This housing holds an outdoor actuator's motor, gears, screw bearings and guide tube. z runs forward from the rear pin, (x, y) from the screw axis.

Rear cover: 76.5 x 40 mm rim at z 28, gasket gap 0.75 mm, gasket eyes 2.7 mm at (−2.5, −15.9) and (−29.5, −15.9); M4 screws at (15.5, ±14) and (−49, 0), M3 at (−14.6, 14.6), lands at z 22.5. Motor: 38 mm across, centred on (−35, 0), seat z 35.5, nose 11 x 7 mm; around its axis, M3 screws at radius 12.5 (130°, 310°), 5.4 mm screw heads at y ±13.5, terminal post at radius 10.5 (225°). Screw: 608 bearing at z 32–39, 16 mm thrust bearings at z 39.5–44.5 and 47.5–52.5. Gear pins, 3 mm: (−25.6, 7.0), (−18.4, −5.8). Tube: 33.5 x 31 mm from z 42.65, gasket gap 1.15 mm, screws at (±8.5, ±12.5), switch leads at x 14.7. Link board: z 31.4, M2.5 screws at (0, 13.5) and (−40.5, −13.3). Cable elbow: in the cover's wall, at 135° round the motor's axis; its catch, 12 mm wide, reaches z 30.2 and bears inside the walls of cover and housing, 3.5 mm in from their outer face.

Thrust: 2000 N either way, 3500 N at stall. Yearly: 30,000.

So many seats at different depths, 30,000 times a year, call for a die casting in A380, machined only where something fits or seals. The box's walls are 1.8 mm at the rim, with 1.5° of draft outside and 3° inside.

The thrust bearings sit on both sides of a 3 mm lip, so one piece of metal takes push and pull. At 2000 N its shear is 2000 / (π x 16.2 x 3) = 13 MPa, and 23 MPa at stall.

The screw posts run 6.25 mm past the rim to the cover's lands. They carry the push directly and leave room for 7.4 mm of M4 thread. Rim and post ends are faced together, because their difference in height sets the gasket's squeeze.

A collar surrounds the tube's end. Feet inside it stop the tube at z 42.65, and ribs from the thrust boss support it. A cored window passes the switch leads. Pockets in the motor seat take the tie screws' heads and so clock the motor.

The part in CadQuery (millimetres):

```python
"""Gear housing."""

import cadquery as cq
from math import acos, atan2, cos, degrees, hypot, radians, sin, tan

OUTER_DRAFT = 1.5
INNER_DRAFT = 3
GASKET_GAP = 0.75
SOFT_GAP = 1.15
BOX_W, BOX_END, BOX_CORNER, BOX_WALL = 40, 21.5, 4, 1.8
MOTOR_AT = (-35, 0)
SEAM = 28
FRONT = 34
MOTOR_SEAT = 35.5
COLLAR_END = 44.5
RIM = SEAM + GASKET_GAP
COLLAR_WALL, ROOT_R = 1.6, 0.7
FLOOR = 32
SOCKET = 41.5
POST_END = 22.5
POSTS, POST_D = [(15.5, 14), (15.5, -14), (-49, 0)], 7.4
POST_TAP, POST_DRILL = 7.4, 9  # depths of the M4 holes
STAY = (-14.6, 14.6)
STAY_D = 6.2
STAY_TAP = 5.6
STAY_DRILL = 7.2
GASKET_PEGS = [(-2.5, -15.9), (-29.5, -15.9)]
GASKET_PEG_D = 2.6
GASKET_PEG_END = 27.4
LAND_W = 2.6
LAND_REACH = 11.8
PIN_BOSS_D, PIN_BOSS_FACE, PIN_END = 6.4, 31.2, 34
PIN_PRESS = 0.02
PIN_PILOT = 2.8
REAM_RELIEF = 0.5
CAST_STOCK, LEAD_IN = 0.3, 0.4
FRONT_BEARING = (8, 22, 7, 12.5, 13.1)
SHIM_T = 0.5
FRONT_SEAT = FLOOR + FRONT_BEARING[2] + SHIM_T
THRUST_D = 16
THRUST_T = 5
THRUST_PLAY = 0.2
LIP_D, LIP_T, RECESS_DEPTH, THRUST_BOSS_D = 9, 3, 1.5, 21.4
LIP_AT = FRONT_SEAT + THRUST_T
LIP_END = LIP_AT + LIP_T
BOSS_END = LIP_END + RECESS_DEPTH
MOTOR_PINION, FIRST_WHEEL = (0.5, 12, 0.3), (0.5, 35, -0.3)
FIRST_PINION, SECOND_WHEEL = (0.6, 11, 0.45, 0.1), (0.6, 38, -0.45)
SECOND_PINION, OUTPUT_WHEEL = (0.7, 11, 0.4), (0.7, 44, -0.4)
SECOND_OFFSET = -5.8
PIN_D = 3
PROFILE_R = 14
RIB_R = 3
CHANNEL_END = 19.5
CHANNEL_H = 24
PORTS = [(8.5, 12.5), (-8.5, 12.5), (-8.5, -12.5), (8.5, -12.5)]
PROFILE_AT = SOCKET + SOFT_GAP
KEY_ANGLES = (90, 180, 270)
GROOVE_W = 3.3
GUIDE_RIB_W = 1.4
STOP_R, STOP_D = 13, 3.6  # feet that stop the tube beside each of its screws
CAP_HOLE_D = 3.2
MOTOR_D = 38
NOSE_D = 11
TIES = [(0, 13.5), (0, -13.5)]
MOUNT_R = 12.5
MOUNT_ANGLES = (130, 310)
MOUNT_SEAT = 33.4
WINDOW_R, WINDOW_ANGLE, WINDOW_D = 10.5, 225, 6.3
LINK_AT = 31.4
LINK_SCREWS = [(0, 13.5), (-40.5, -13.3)]
LINK_PAD_D = 4.4
LINK_TAP = 4
LINK_DRILL = 5.2
ELBOW_ANGLE = 135
NECK_L = 3.5
CATCH_W = 12


def polar(radius, angle, centre=(0, 0)):
    return centre[0] + radius * cos(radians(angle)), centre[1] + radius * sin(radians(angle))


def bearing_of(start, end):
    return degrees(atan2(end[1] - start[1], end[0] - start[0]))


def centre_distance(pinion, wheel):
    return pinion[0] * (pinion[1] + wheel[1]) / 2


def first_gear_place(second):
    """The first gear lies where it meshes with both the motor pinion and the second gear."""
    span = hypot(second[0] - MOTOR_AT[0], second[1] - MOTOR_AT[1])
    to_motor, to_second = centre_distance(MOTOR_PINION, FIRST_WHEEL), centre_distance(FIRST_PINION, SECOND_WHEEL)
    corner = degrees(acos((to_motor**2 + span**2 - to_second**2) / (2 * to_motor * span)))
    return polar(to_motor, bearing_of(MOTOR_AT, second) + corner, MOTOR_AT)


SECOND_AT = (-((centre_distance(SECOND_PINION, OUTPUT_WHEEL) ** 2 - SECOND_OFFSET**2) ** 0.5), SECOND_OFFSET)
FIRST_AT = first_gear_place(SECOND_AT)
GEAR_PINS = [FIRST_AT, SECOND_AT]
CENTRE = [(0, 0)]
BOX_TIES = [(MOTOR_AT[0] + x, MOTOR_AT[1] + y) for x, y in TIES]
BOX_MOUNTS = [polar(MOUNT_R, angle, MOTOR_AT) for angle in MOUNT_ANGLES]


def belt(discs, height, inset=0):
    """A smooth wire led counterclockwise round discs (x, y, radius); a negative radius makes a hollow."""
    discs = [(x, y, r - inset) for x, y, r in discs]
    following = discs[1:] + discs[:1]
    normals = []  # where the wire leaves each disc
    for (x, y, r), (x2, y2, r2) in zip(discs, following):
        lean = (r - r2) / hypot(x2 - x, y2 - y)
        if abs(lean) > 1 - 1e-9:  # the discs touch
            lean = round(lean)
        normals.append(bearing_of((x, y), (x2, y2)) - degrees(acos(lean)))
    edges = []
    for i, ((x, y, r), (x2, y2, r2)) in enumerate(zip(discs, following)):
        first, last = normals[i - 1], normals[i]
        sweep = (last - first) % 360 if r > 0 else -((first - last) % 360)
        arc = [cq.Vector(*polar(r, angle, (x, y)), height) for angle in (first, first + sweep / 2, last)]
        edges.append(cq.Edge.makeThreePointArc(*arc))
        entry = cq.Vector(*polar(r2, last, (x2, y2)), height)
        if (entry - arc[2]).Length > 1e-5:
            edges.append(cq.Edge.makeLine(arc[2], entry))
    return cq.Wire.assembleEdges(edges)


def prism(outlines, start, end, draft=0):
    """The outlines, drawn from height start to height end and narrowing by the draft angle."""
    inset = abs(end - start) * tan(radians(draft))
    solids = [cq.Solid.makeLoft([belt(discs, start), belt(discs, end, inset)], True) for discs in outlines]
    return cq.Workplane(obj=cq.Compound.makeCompound(solids))


def rounds(places, d, start, end, draft=0):
    """Round bodies, d across at height start and narrowing by the draft angle toward height end."""
    length, way = abs(end - start), cq.Vector(0, 0, 1 if end > start else -1)
    solids = []
    for x, y in places:
        base = cq.Vector(x, y, start)
        if draft:
            solids.append(cq.Solid.makeCone(d / 2, d / 2 - length * tan(radians(draft)), length, base, way))
        else:
            solids.append(cq.Solid.makeCylinder(d / 2, length, base, way))
    return cq.Workplane(obj=cq.Compound.makeCompound(solids))


def tapped(places, d, core, face, tap_depth, drill_depth):
    """Blind tapped holes running toward +z, with the drill's 140 degree point."""
    points = [
        cq.Solid.makeCone(core / 2, 0, core / 2 * tan(radians(20)), cq.Vector(x, y, face + drill_depth))
        for x, y in places
    ]
    return (
        rounds(places, d, face, face + tap_depth)
        .union(rounds(places, core, face, face + drill_depth))
        .union(cq.Workplane(obj=cq.Compound.makeCompound(points)))
    )


def lead_in(places, d, face, way):
    """Chamfers for the mouths of holes that run from the face toward +z (way 1) or -z (way -1)."""
    return rounds(places, d + 2 * LEAD_IN, face, face + way * LEAD_IN, 45)


def edges_at(part, height):
    return part.edges().filter(lambda e: all(abs(e.positionAt(t).z - height) < 1e-4 for t in (0, 0.5, 1)))


def rounded_rect(x, y, width, height, r):
    a, b = width / 2 - r, height / 2 - r
    return [(x + a, y - b, r), (x + a, y + b, r), (x - a, y + b, r), (x - a, y - b, r)]


def box_outline(inset=0):
    corner = max(BOX_CORNER - inset, 1.5)
    x, y = BOX_END - inset - corner, BOX_W / 2 - inset - corner
    return [[(*MOTOR_AT, BOX_W / 2 - inset), (x, -y, corner), (x, y, corner)]]


def profile_outline(grow=0, blend=0.8):
    """A round with four screw ribs and the square switch channel."""
    ring, rib, side, corner = PROFILE_R + grow, RIB_R + grow, CHANNEL_H / 2 + grow, 1.5 + grow / 2
    reach = hypot(*PORTS[0])
    spread = degrees(acos(((ring + blend) ** 2 + reach**2 - (rib + blend) ** 2) / (2 * (ring + blend) * reach)))
    crease = PORTS[0][0] + ((rib + blend) ** 2 - (side + blend - PORTS[0][1]) ** 2) ** 0.5
    x, y = CHANNEL_END + grow - corner, side - corner
    discs = [(x, -y, corner), (x, y, corner), (crease, side + blend, -blend)]
    for port, following in zip(PORTS, PORTS[1:]):
        discs += [
            (*port, rib),
            (*polar(ring + blend, bearing_of((0, 0), port) + spread), -blend),
            (0, 0, ring),
            (*polar(ring + blend, bearing_of((0, 0), following) - spread), -blend),
        ]
    return [discs + [(*PORTS[-1], rib), (crease, -side - blend, -blend)]]


def channel_window():
    """The housing's cored opening in line with the switch channel."""
    left, right, side = 14.7 - 2.2, 14.7 + 2.2, 18.6 / 2 - 1
    tip = ((13.2 + 1) ** 2 - left**2) ** 0.5
    return [
        [
            (right, -side, 1),
            (right, side, 1),
            (left, side, 1),
            (left, tip, 1),
            (0, 0, -13.2),
            (left, -tip, 1),
            (left, -side, 1),
        ]
    ]


def post_pads(d):
    """The bosses of the three M4 screws, each run out into its wall."""
    return [
        rounded_rect(
            x + (d if x > 0 else -d),
            y + (d if y > 0 else -d if y < 0 else 0),
            3 * d,
            3 * d if y else d,
            d / 2 - 0.2,
        )
        for x, y in POSTS
    ]


def wall_pads(places, d):
    """Smaller bosses, each run out into a side wall."""
    return [rounded_rect(x, y + (d if y > 0 else -d), d, 3 * d, d / 2 - 0.1) for x, y in places]


def catch_pad(depth, start, end):
    """The flat inside the wall on which the elbow's catch bears."""
    pad = prism([rounded_rect(BOX_W / 2, 0, 2 * depth, 2 * CATCH_W, 1)], start, end, INNER_DRAFT)
    return pad.rotate((0, 0, 0), (0, 0, 1), ELBOW_ANGLE).translate((*MOTOR_AT, 0))


def profile_land():
    """Ribs from the thrust boss stop the profile, and its squeezed gasket spreads between them."""
    height = PROFILE_AT - SOCKET
    base = cq.Workplane("XY", origin=(0, 0, SOCKET))
    rib = base.center(STOP_R / 2, 0).rect(STOP_R, LAND_W).extrude(height)
    guides = (
        base.center(LAND_REACH / 2, 0)
        .rarray(1, GROOVE_W + GUIDE_RIB_W, 1, 2)
        .rect(LAND_REACH, GUIDE_RIB_W)
        .extrude(height)
    )
    port_angles = [bearing_of((0, 0), port) for port in PORTS]
    land = rounds([polar(STOP_R, angle) for angle in port_angles], STOP_D, SOCKET, PROFILE_AT)
    for angle in port_angles:
        land = land.union(rib.rotate((0, 0, 0), (0, 0, 1), angle))
    for angle in KEY_ANGLES:
        land = land.union(guides.rotate((0, 0, 0), (0, 0, 1), angle))
    return land.cut(rounds(PORTS, CAP_HOLE_D, SOCKET, PROFILE_AT))


def profile_collar(rim):
    """The collar round the profile, with its root fillet, kept within the sides of the box."""
    collar_root = COLLAR_WALL + (COLLAR_END - FRONT) * tan(radians(1))
    plate = cq.Workplane("XY", origin=(0, 0, FRONT)).rect(60, 60).extrude(-1)
    root = cq.selectors.BoxSelector((-25, -25, FRONT - 0.1), (25, 25, FRONT + 0.1), boundingbox=True)
    collar = plate.union(prism(profile_outline(collar_root), FRONT - 1, COLLAR_END, 1))
    collar = collar.edges(root).fillet(ROOT_R)
    collar = edges_at(collar, COLLAR_END).fillet(0.5)
    collar = collar.cut(plate)
    foot = cq.Solid.extrudeLinear(collar.faces("<Z").val(), cq.Vector(0, 0, -1))
    collar = collar.union(cq.Workplane(obj=foot))
    return collar.intersect(prism(box_outline(), rim, COLLAR_END, OUTER_DRAFT))


def gear_housing_casting():
    rim, foot = RIM - CAST_STOCK, RIM + 0.2

    casting = prism(box_outline(), rim, FRONT, OUTER_DRAFT)
    casting = edges_at(casting, FRONT).fillet(0.7)
    casting = casting.cut(prism(box_outline(BOX_WALL), rim, FLOOR, INNER_DRAFT))
    casting = casting.union(rounds(GEAR_PINS, PIN_BOSS_D, FLOOR, PIN_BOSS_FACE, 10))
    casting = edges_at(casting, FLOOR).fillet(ROOT_R)
    casting = casting.cut(prism(box_outline(-1), RIM - 1, RIM))  # the rim is faced

    # the bridge joins the motor seat to the collar
    bridge = prism([rounded_rect(-18, 0, 12, 21, 2)], FRONT - 1, MOTOR_SEAT, INNER_DRAFT)
    thrust_boss = rounds(CENTRE, THRUST_BOSS_D, SOCKET, BOSS_END, OUTER_DRAFT).faces(">Z").edges().fillet(0.6)
    casting = (
        casting.union(profile_collar(rim))
        .union(rounds([MOTOR_AT], MOTOR_D + 0.2, FRONT - 1, MOTOR_SEAT, INNER_DRAFT))
        .union(bridge)
        .cut(prism(profile_outline(0.3), COLLAR_END, SOCKET, INNER_DRAFT))
        .union(profile_land())
        .union(thrust_boss)
    )

    pads = post_pads(POST_D + 0.5) + wall_pads([STAY], STAY_D + 0.7) + wall_pads(GASKET_PEGS, GASKET_PEG_D + 0.8)
    feet = (
        prism(pads, FLOOR + 0.5, foot, INNER_DRAFT)
        .union(catch_pad(NECK_L + 0.2, FLOOR + 0.5, foot))
        .union(prism(wall_pads(LINK_SCREWS, LINK_PAD_D), FLOOR + 0.5, LINK_AT, INNER_DRAFT))
        .intersect(prism(box_outline(BOX_WALL / 2), foot, FLOOR + 0.5))
    )
    casting = (
        casting.union(feet)
        .union(rounds(POSTS, POST_D, foot, POST_END, OUTER_DRAFT))
        .union(rounds([STAY], STAY_D + 0.2, foot, POST_END, 1))
        .union(rounds(GASKET_PEGS, GASKET_PEG_D, foot, GASKET_PEG_END, INNER_DRAFT))
    )

    windows = [*BOX_TIES, polar(WINDOW_R, WINDOW_ANGLE, MOTOR_AT)]
    return (
        casting.cut(prism(channel_window(), FLOOR, SOCKET, INNER_DRAFT))
        .cut(rounds(PORTS, 6.2, FLOOR, FLOOR + 2.6, INNER_DRAFT))
        .cut(rounds(PORTS, 3.8, FLOOR, SOCKET, 2))
        .cut(rounds(windows, WINDOW_D, FLOOR, MOTOR_SEAT, INNER_DRAFT))  # the tie screws' heads clock the motor
        .cut(rounds(BOX_MOUNTS, 6.3, FLOOR, MOUNT_SEAT, INNER_DRAFT))
        .cut(rounds(BOX_MOUNTS, 3.6, MOUNT_SEAT, MOTOR_SEAT, INNER_DRAFT))
    )


housing = (
    gear_housing_casting()
    .cut(rounds(CENTRE, FRONT_BEARING[1], LINK_AT, FRONT_SEAT))  # seat of the 608 bearing
    .cut(rounds(CENTRE, THRUST_D + THRUST_PLAY, FRONT_SEAT, LIP_AT))  # seats of the F8-16M bearings
    .cut(rounds(CENTRE, THRUST_D + THRUST_PLAY, LIP_END, BOSS_END))
    .cut(rounds(CENTRE, LIP_D + 0.3, LIP_AT - CAST_STOCK, LIP_END + CAST_STOCK, 2))
    .cut(rounds([MOTOR_AT], NOSE_D, FLOOR, MOTOR_SEAT))
    .cut(rounds(GEAR_PINS, PIN_D - PIN_PRESS, PIN_BOSS_FACE, PIN_END))
    .cut(rounds(GEAR_PINS, PIN_PILOT, PIN_END, PIN_END + REAM_RELIEF))
    .cut(lead_in(CENTRE, FRONT_BEARING[1], FLOOR, 1))
    .cut(lead_in(CENTRE, THRUST_D + THRUST_PLAY, FRONT_SEAT, 1))
    .cut(lead_in(CENTRE, THRUST_D + THRUST_PLAY, BOSS_END, -1))
    .cut(lead_in([MOTOR_AT], NOSE_D, MOTOR_SEAT, -1))
    .cut(lead_in(GEAR_PINS, PIN_D - PIN_PRESS, PIN_BOSS_FACE, 1))
    .cut(tapped(POSTS, 4, 3.3, POST_END, POST_TAP, POST_DRILL))
    .cut(tapped([STAY], 3, 2.5, POST_END, STAY_TAP, STAY_DRILL))
    .cut(tapped(LINK_SCREWS[:1], 2.5, 2.05, LINK_AT, LINK_TAP, LINK_DRILL))
    .cut(rounds(LINK_SCREWS[1:], 2.5, LINK_AT, MOTOR_SEAT))
)

result = housing
```
